- Hand-opened lid over the debris basket of a submersible pool cleaner; 60,000 a year.
- Datum: pool floor under the robot's centre; x rearward, z up, mm.
- It continues the shell's surface from a seam at x 33 to the tail at x 146; crown 231 high, side edges at z 215.3, y ±130.
- A shell tongue reaches under it to x 34.4, over y ±113.
- Two hinge arms, pivoted at x 6, offer flat feet at z 213, with holes at x 52 and 66, y ±118.
- A sprung latch finger, 14 wide, stands inside the tail wall. Its barb points rearward at z 210.2.
- Two springs, 6.8 inside and 8 outside, push up with 2.9 N each from z 207.2 at x 82, y ±76.
- The basket's handle tops out at z 221.2 (x 90.5, y ±55) and must not rise under suction.
- Air collecting underneath must pass forward, under the front seam, to the pump's outlet in the shell at x -16.
- Sun, chlorine, salt.

Sun and a visible surface call for ASA, injection moulded with a 2.5 mm skin. The front edge is rebated to half that thickness, so it laps over the shell's tongue.

At the tail a lip 31.6 mm wide drops to z 206, outside the latch finger. A window 16 mm wide in it takes the barb; one slide forms it. The springs' 5.8 N act 76 mm behind the hinge and the latch about 139 mm, so the barb holds at most about 3.2 N.

Two cross-shaped posts guide the springs. Their roots are 0.3 mm larger than the coils, so the springs stay on the lid when it opens.

Two lines of ribs stiffen the crown. The rear one ends 0.2 mm above the basket's handle and stops it rising. Both are parted by 6 mm in the middle, at the highest point, so air can pass forward under the seam to the outlet. Four bosses take the hinge arms' screws.

CAD program (build123d, mm):

```python
"""Lid. ASA moulding over the basket, with a lip at the tail that the latch catches, and two posts for the springs that throw it up."""

import functools
import math
from build123d import *
from build123d.topology import SkipClean

DRAFT, BOSS_DRAFT = 0.6, 1  # degrees on moulded walls, and on bosses and stems
WALL = 2.5
GAP = 0.3  # between mouldings that meet without touching
HULL_GAP = 0.1  # in seams that the pump sucks on
SIDES = (-1, 1)  # left, right
UP = (0, 0, 1)
DOWN = (0, 0, -1)
TAPPING = {2.9: (2.3, 3.2, 6.2), 3.5: (2.8, 3.9, 7.2), 4.2: (3.4, 4.6, 8.6)}
SKIN_RINGS = [
    [(-127, 0, 234, 30), (-123, 71.5, 234, 6), (-113, 79, 234, 2), (-101, 88, 234, 3), (-77, 106, 234, 3), (20, 106, 234, 20), (88, 106, 234, 2), (121, 106, 234, 28), (125, 0, 234, 50)],
    [(-153, 0, 212, 38), (-148, 82, 213, 8), (-136, 91, 213.6, 2), (-120, 103, 214.3, 3), (-84, 130, 216, 3), (20, 130, 216, 20), (100, 130, 216, 2), (140, 130, 216, 37), (144.2, 0, 216, 60)],
    [(-155.2, 0, 194, 38), (-150, 82.5, 194, 8), (-138, 91.7, 193.5, 2), (-122, 103.8, 193, 3), (-85, 131.8, 193.5, 3), (20, 131.3, 199.8, 20), (100, 131.2, 201, 2), (143, 131.3, 200, 37), (147.2, 0, 200, 60)],
    [(-155.4, 0, 191.8, 38), (-150.2, 82.6, 191.8, 8), (-138.2, 91.9, 191.3, 2), (-123.4, 105.5, 190.8, 4), (-88, 134.2, 190.8, 6), (20, 133, 197.6, 20), (100, 132, 199, 2), (143.7, 131.8, 198, 37), (147.9, 0, 198, 60)],
    [(-155.8, 0, 186, 38), (-150.6, 83, 186, 8), (-139, 92.5, 185.5, 2), (-129, 117, 185.5, 7), (-102, 138.5, 187.5, 14), (20, 138, 186.5, 20), (104, 137, 184.5, 8), (145.3, 132, 186, 30), (149.2, 0, 186, 60)],
    [(-156.1, 0, 180, 38), (-150.9, 83.3, 180, 8), (-139.6, 93, 179.5, 2), (-135.5, 128, 179, 6), (-116, 143, 182.5, 14), (20, 143, 183, 20), (106, 143, 182.5, 14), (146.4, 131, 179, 20), (150, 0, 179, 60)],
    [(-156.4, 0, 171, 38), (-151.3, 83.6, 171, 8), (-141.5, 93.5, 171, 2), (-141.2, 129.2, 171, 3), (-119, 144, 171, 14), (20, 144, 171, 20), (108, 144, 171, 14), (148.2, 129.8, 168, 12), (151, 0, 170, 60)],
    [(-161.5, 0, 130, 30), (-160.7, 66, 130, 4), (-160.4, 76, 130, 2), (-160.4, 129, 130, 2.5), (-120, 144.8, 130, 14), (20, 144.8, 130, 20), (109, 144.8, 130, 14), (153.6, 128.6, 130, 3), (154.2, 0, 130, 60)],
    [(-162.3, 0, 100, 30), (-161.5, 66, 100, 4), (-161.2, 76, 100, 2), (-161.2, 129.4, 100, 2.5), (-121, 145.4, 100, 14), (20, 145.4, 100, 20), (110, 145.4, 100, 14), (155.6, 129, 100, 3), (156.2, 0, 100, 60)],
]
CROWN_Y = 150
CROWN = [(-170, 217.2, 208.5), (-140, 221.2, 212.5), (-113, 224.9, 216.5), (-82, 228.9, 219.8), (-50, 230.6, 220.5), (0, 231, 220.5), (45, 231, 220.5),
         (80, 230.9, 220.3), (98, 230, 219.8), (114, 228.3, 219), (129, 224.9, 217.5), (140, 220.6, 215.6), (165, 207, 207)]
HUMP_BASE, HUMP_TOP = (-93, 32, 76, 222), (-69.5, 16, 52, 237)  # front, rear, half width, height
HUMP_LINE = [(-100, 234.5), (-60, 236.1), (-20, 234.6), (10, 232.6), (40, 231.6)]
PUMP_X = -16
OUTLET_X = 33.5
OUTLET_Y = 44
OUTLET_Z = (231.5, 238.3)
SEAM_X, SEAM_Z, SEAM_GAP = 33, 215.3, 0.8
LAP_L = 1.8
PORT_X = -38
PORT_Y = 90
PORT_Z = 229
HINGE_Y = 118
ARM_FOOT_Z = (208, 213)
ARM_SCREWS_X = (52, 66)
LID_AIR_GAP = 6  # parts the lid's ribs at the crown, so that the air behind them reaches the outlet
LATCH_W = 30
LATCH_SLIT = 1
LIP_Z = 206
BARB_Z = 210
SPRING_X, SPRING_Y, SPRING_TOP, SPRING_POST_L, SPRING = 82, 76, 225, 13, (0.6, 8, 8, 26)  # wire, outside, active coils, free length
BASKET_X = (48, 133)
BASKET_Z = (28, 205)
BASKET_WALL = 2.2
GRIP_H = 14


def rounded(points, closed=True):
    """A wire through (x, y, z, corner) points, each corner blended over its length."""
    spots = [Vector(*p[:3]) for p in points]
    toward = lambda k, j: spots[k] + (spots[j % len(spots)] - spots[k]).normalized() * points[k][3]
    ends = [(toward(k, k - 1), toward(k, k + 1)) for k in range(len(spots))]
    edges = []
    for k, (start, end) in enumerate(ends):
        if points[k][3]:
            edges.append(Edge.make_bezier(start, spots[k], end))
        if closed or k < len(spots) - 1:
            edges.append(Edge.make_line(end, ends[(k + 1) % len(ends)][0]))
    return Wire(edges)


def both_sides(half):
    """A closed row of points from its half, whose first and last point lie on y = 0."""
    return [*half, *((p[0], -p[1], *p[2:]) for p in half[-2:0:-1])]


def inset(points, depth):
    """The closed row of points, moved inward by depth in plan."""
    turn = math.copysign(1, sum(a[0] * b[1] - b[0] * a[1] for a, b in zip(points, [*points[1:], points[0]])))
    moved = []
    for a, p, b in zip([points[-1], *points], points, [*points[1:], points[0]]):
        u, v = (Vector(s[1] - t[1], t[0] - s[0]).normalized() * turn for s, t in ((a, p), (p, b)))
        step = (u + v) * (depth / (1 + u.dot(v)))
        moved.append((p[0] + step.X, p[1] + step.Y, *p[2:]))
    return moved


def outline(points, z=0.0):
    """A closed wire at height z through (x, y) or (x, y, corner) points."""
    return rounded([(p[0], p[1], z, p[2] if len(p) > 2 else 0) for p in points])


def tapered(*wires):
    return Solid.make_loft(list(wires), ruled=True)


def prism(points, z0, z1, draft=0.0):
    """The outline at z0, raised to z1, and narrowing that way by the draft."""
    if not draft:
        return Solid.extrude(Face(outline(points, z0)), (0, 0, z1 - z0))
    return tapered(outline(points, z0), outline(inset(points, abs(z1 - z0) * math.tan(math.radians(draft))), z1))


def frame(x0, x1, y0, y1, z, r=0.0):
    """A rectangle at height z. r: its corner radius, or one for the corners at x0 and one for those at x1."""
    face = Face(Wire.make_polygon([(x0, y0, z), (x1, y0, z), (x1, y1, z), (x0, y1, z)]))
    for x, radius in zip((x0, x1), r if isinstance(r, tuple) else (r, r)):
        if radius > 0:
            face = face.fillet_2d(radius, [v for v in face.vertices() if abs(v.X - x) < 1e-6])
    return face.outer_wire()


def block(x0, x1, y0, y1, z0, z1, r=0.0, draft=0.0):
    """A block of these sizes at z0 that narrows toward z1 by the draft."""
    (x0, x1), (y0, y1), less = sorted((x0, x1)), sorted((y0, y1)), abs(z1 - z0) * math.tan(math.radians(draft))
    if not draft:
        return Solid.extrude(Face(frame(x0, x1, y0, y1, z0, r)), (0, 0, z1 - z0))
    smaller = tuple(k and k - less for k in (r if isinstance(r, tuple) else (r, r)))
    return tapered(frame(x0, x1, y0, y1, z0, r), frame(x0 + less, x1 - less, y0 + less, y1 - less, z1, smaller))


def peg(at, d, length, way=UP, draft=0.0):
    """A pin or hole, d across where it starts, that narrows along its way by the draft."""
    plane = Plane(origin=at, z_dir=way)
    if not draft:
        return Solid.make_cylinder(d / 2, length, plane)
    return Solid.make_cone(d / 2, d / 2 - length * math.tan(math.radians(draft)), length, plane)


def turned(profile):
    """The (radius, z) outline turned about z."""
    return Solid.revolve(Face(Plane.XZ * outline(profile)), 360, Axis.Z)


def boss(at, size, length, way=UP):
    """A screw boss whose free end lies at "at", and which runs along its way into a wall."""
    return peg(at, TAPPING[size][2], length, way, -BOSS_DRAFT)


def pilot(at, size, depth, way=UP):
    """The cored hole for a thread-forming screw, with its lead-in and its draft."""
    r, less = TAPPING[size][0] / 2 + 0.08, min(depth * 0.014, 0.28)
    return Plane(origin=at, z_dir=way) * turned([(0, 0), (r + 0.35, 0), (r, 0.5), (r - less, depth), (0, depth)])


def around(shape, count, start=0.0):
    return [Rot(0, 0, start + 360 * k / count) * shape for k in range(count)]


def under_line(points, y, floor):
    """The side outline at y of all that lies under a smooth line of (x, z) points."""
    top = [Vector(x, y, z) for x, z in points]
    corners = [top[-1], Vector(top[-1].X, y, floor), Vector(top[0].X, y, floor), top[0]]
    return Wire([Edge.make_spline(top, parameters=[p.X for p in top]), *(Edge.make_line(a, b) for a, b in zip(corners, corners[1:]))])


def outlet_outline(less=0.0):
    x, y = OUTLET_X - less, OUTLET_Y - less
    return [(a, b, x - 6) for a, b in ((-x, -y), (x, -y), (x, y), (-x, y))]


@functools.cache
def skin(depth=0.0):
    """The body of shell and lid, or what lies depth under its surface."""
    rings = [rounded([(x, y, z - 0.8 * depth, c) for x, y, z, c in inset(both_sides(ring), depth)]) for ring in SKIN_RINGS]
    crown = Solid.make_loft([under_line([(row[0], row[k] - depth) for row in CROWN], y, 90) for y, k in ((-CROWN_Y, 2), (0, 1), (CROWN_Y, 2))])
    hump = tapered(*(outline(inset([(x0, -y, y - 18), (x1, -y, y - 26), (x1, y, y - 26), (x0, y, y - 18)], depth), z - 0.6 * depth) for x0, x1, y, z in (HUMP_BASE, HUMP_TOP)))
    hump &= Solid.extrude(Face(under_line([(x, z - depth) for x, z in HUMP_LINE], -CROWN_Y, 200)), (0, 2 * CROWN_Y, 0))
    with SkipClean(), BuildPart() as body:
        add(tapered(*rings) & crown, clean=False)
        add([hump, *(peg((PORT_X, s * PORT_Y, PORT_Z - depth), 33 - 1.2 * depth, 8, DOWN, -25) for s in SIDES)])  # with the seats of socket and button
        add(Pos(PUMP_X, 0) * prism(outlet_outline(-GAP - depth), OUTLET_Z[0] - depth, 245, -3), mode=Mode.SUBTRACT)  # seat of the grille
    return body.part.solid()


LIP_Y = LATCH_W / 2 + LATCH_SLIT - 0.2


def lip_window():
    return block(139, 200, -8, 8, BARB_Z, SEAM_Z - 0.6)


def spring_post():
    """A cross of ribs that guides a lid spring, whose closed end coils are wound onto its root, 0.3 tight; z = 0 is the seat."""
    wire, outside, *_ = SPRING
    r = outside / 2 - wire
    post = turned([(0, -SPRING_POST_L), (r - 1.2, -SPRING_POST_L), (r - 0.4, 1.5 - SPRING_POST_L), (r - 0.2, -2.6), (r + 0.15, -1.6), (r + 0.15, 0), (r + 1.5, 0), (r + 1.6, 5), (0, 5)])
    ribs = around(block(-outside, outside, -0.8, 0.8, 5, -SPRING_POST_L, draft=DRAFT), 4)
    return post & (ribs[0] + ribs[1])


BASKET_MID_X, BASKET_LID_Z = sum(BASKET_X) / 2, BASKET_Z[1] + BASKET_WALL

outside, within, room = skin(), skin(WALL / 2), skin(WALL)
spots = [(x, s * HINGE_Y, ARM_FOOT_Z[1]) for x in ARM_SCREWS_X for s in SIDES]
ribs = [block(x - 0.6, x + 0.6, s * LID_AIR_GAP / 2, s * 106, BASKET_LID_Z + GRIP_H + 0.2, 232, draft=-DRAFT) for x in (42, BASKET_MID_X) for s in SIDES]  # the second holds the basket down against the suction
posts = [Pos(SPRING_X, s * SPRING_Y, SPRING_TOP) * spring_post() for s in SIDES]
reach = block(SEAM_X + SEAM_GAP / 2, 200, -200, 200, SEAM_Z + HULL_GAP / 2, 260) + block(130, 200, -LIP_Y, LIP_Y, LIP_Z, 220)
with SkipClean(), BuildPart() as lid:
    add(outside & reach, clean=False)
    add([room, lip_window()], mode=Mode.SUBTRACT)
    add(within & block(SEAM_X, SEAM_X + LAP_L + 0.8, -122, 122, 216, 240), mode=Mode.SUBTRACT)  # rebate over the shell's tongue
    add([feature & within for feature in ribs + posts + [boss(at, 2.9, 14) for at in spots]])
    add([pilot(at, 2.9, 8.6) for at in spots], mode=Mode.SUBTRACT)

result = lid.part
```
